Each landing leg of a cleaning drone plugs into a socket on the floor deck. The leg must come out for replacement.

Datum: where the leg's axis meets the deck's top; x outboard, z up.
- Leg: 16 mm tube, running down and outboard at 22° from upright. Its top end is 25.5 mm up the axis from the datum, with a 4.5 mm cross hole at 18 mm, drilled in the x–z plane.
- Deck: 3 mm thick, with 4.5 mm holes at (−21, ±5.5) and (16.5, 0). The leg passes through a round-ended slot, 19.2 mm long in x and 16.8 mm wide, centred at (0.6, 0).
- Side wall: stands at x = −2.2 to −0.2, with a slot 22.6 wide and 34 high.
- Battery: begins at x = −32.6, above z = 6.
- Load: 92 N upward at the foot, 95 mm outboard, in a 3 g landing.
- Wet, gritty.
- 400 a year.

Landing pushes the leg up, so it tries to lift the socket off the deck and tip it inward. That needs a wide foot. I mill the socket from 6061: outline and back face, then the bore on an angle plate.

The foot runs from 27 mm inboard to 21 mm outboard. Tipping about the inboard edge, the outer screw sees 92 × (95 + 27) / (16.5 + 27) = 258 N, easy for M4 in the 6 mm thick toe. The two inner threads are 8.5 mm deep.

The bore is 16.1 mm and blind, with about 6.5 mm of metal above the leg's end, so the landing load doesn't rest on the cross bolt alone. An M4 bolt enters from outside and threads into the thicker inner wall. Taking it out frees the leg.

The width of 22 mm passes the wall's slot and leaves 3 mm beside the bore.

The model, in CadQuery:

```python
"""Leg socket."""

from math import cos, radians, sin, tan
import cadquery as cq

PITCH = {2: 0.4, 2.5: 0.45, 3: 0.5, 4: 0.7, 5: 0.8}
CLEAR = {2: 2.4, 2.5: 2.9, 3: 3.4, 4: 4.5, 5: 5.5}
POINT = tan(radians(31))  # height of a 118 degree drill point over its radius
FRONT_Z = 270
BLOCK_H = 32
FLOOR_Z = FRONT_Z - BLOCK_H / 2  # top of the lower deck
DECK_THREAD = 8.5
GEAR_D = 16
SKID_Z = 18
SPLAY = 22
LEG_L = 270
TEE_FLOOR = 10
SOCKET_DEPTH = TEE_FLOOR + LEG_L - (FLOOR_Z - SKID_Z) / cos(radians(SPLAY))
SOCKET_W, SOCKET_TOP, SOCKET_OUT, SOCKET_IN, SOCKET_BOLT = 22, 32, 11.5, 14, 18
SOCKET_HEEL, SOCKET_TOE, SOCKET_TOE_H = -27, 21, 6
SOCKET_SCREWS = [(-21, -5.5), (-21, 5.5), (16.5, 0)]
SOCKET_BORE = GEAR_D + 0.1
SOCKET_THREAD = 26.5


def spun(profile):
    """The solid that a profile of (radius, height) makes about z."""
    return cq.Workplane("XZ").polyline(profile).close().revolve(360, (0, 0, 0), (0, 1, 0))


def core_depth(d, depth):
    """How deep the core hole of a blind thread is drilled."""
    return depth + 3 * PITCH[d]


def tapped(plane, d, depth):
    """A blind thread down from the plane's origin, over its core hole."""
    r, floor = (d - PITCH[d]) / 2, -core_depth(d, depth)
    tool = spun([(0, 0), (d / 2, 0), (d / 2, -depth), (r, -depth), (r, floor), (0, floor - POINT * r)])
    return cq.Workplane(obj=tool.val().moved(plane.location))


def facing(origin, way):
    """A plane whose z axis points that way."""
    return cq.Plane(origin, (0, 1, 0), way)


def up_leg(along, out=0.0):
    """x and z of a point so far up a right leg from the deck, and so far outside its axis."""
    return out * cos(radians(SPLAY)) - along * sin(radians(SPLAY)), out * sin(radians(SPLAY)) + along * cos(radians(SPLAY))


def leg_point(along, out=0.0):
    x, z = up_leg(along, out)
    return x, 0, z


toe = up_leg((SOCKET_TOE_H - SOCKET_OUT * sin(radians(SPLAY))) / cos(radians(SPLAY)), SOCKET_OUT)
heel = up_leg(SOCKET_TOP - 4, -SOCKET_IN)
# (x, z, radius) of each corner
side = [
    (SOCKET_HEEL, 0, 0),
    (SOCKET_TOE, 0, 0),
    (SOCKET_TOE, SOCKET_TOE_H, 2),
    (*toe, 5.5),
    (*up_leg(SOCKET_TOP, SOCKET_OUT), 4),
    (*up_leg(SOCKET_TOP, -SOCKET_IN), 3),
    (SOCKET_HEEL, heel[1] - 4, 3),
]
socket = cq.Workplane("XZ").polyline([(x, z) for x, z, _ in side]).close().extrude(SOCKET_W / 2, both=True)
for x, z, radius in side:
    if radius:
        socket = socket.edges("|Y").edges(cq.selectors.NearestToPointSelector((x, 0, z))).fillet(radius)

bore = facing(leg_point(SOCKET_DEPTH), leg_point(-1))
socket = socket.cut(cq.Workplane(bore).circle(SOCKET_BORE / 2).extrude(SOCKET_DEPTH + 10))

bolt = facing(leg_point(SOCKET_BOLT, SOCKET_OUT), leg_point(0, 1))
socket = socket.cut(tapped(bolt, 4, SOCKET_THREAD))
socket = socket.cut(cq.Workplane(bolt).circle(CLEAR[4] / 2).extrude(-SOCKET_OUT))

for x, y in SOCKET_SCREWS:
    socket = socket.cut(tapped(facing((x, y, 0), (0, 0, -1)), 4, DECK_THREAD))

result = socket
```
